Behind this part lie the three grease plugs of a robot's shoulder gearbox, which a fitter reaches through a round opening, 244 mm across, in the side of the cast arm. Around the opening is a flat milled seat, 288 mm across, with six M6 threads evenly spaced on a 264 mm circle. It carries no load but moves with the arm, and has to keep clay dust and splashes out with liquid sealant under it; the yearly need is 200.

This is a cover that comes off for greasing, so it should be flat, cheap and hard to damage. A laser-cut disc of 3 mm S235 does that without any forming. Cast or pressed lids would need tools that 200 a year don't justify.

The disc is 282 mm across, 3 mm clear of the seat's edge all round. It overlaps the opening by 19 mm, which gives the sealant a wide band. The six 6.6 mm holes lie 9 mm inside the rim, 132 mm apart. At that spacing 3 mm of steel stays flat enough between the screws for liquid sealant to fill what gap is left.

Tumbling takes off the cut edges, which fitters handle, and paint protects the disc against splashes.

CAD program (CadQuery, mm):

```python
"""Hub lid."""

import cadquery as cq

LID_T = 3
HUB_LID_D = 282
HUB_LID_SCREWS = 6
HUB_LID_SCREW_CLEAR = 6.6
HUB_LID_SCREW_CIRCLE = 264

lid = (
    cq.Workplane("XY")
    .circle(HUB_LID_D / 2)
    .extrude(LID_T)
    .faces(">Z")
    .workplane()
    .polarArray(HUB_LID_SCREW_CIRCLE / 2, 0, 360, HUB_LID_SCREWS)
    .hole(HUB_LID_SCREW_CLEAR)
)

result = lid
```
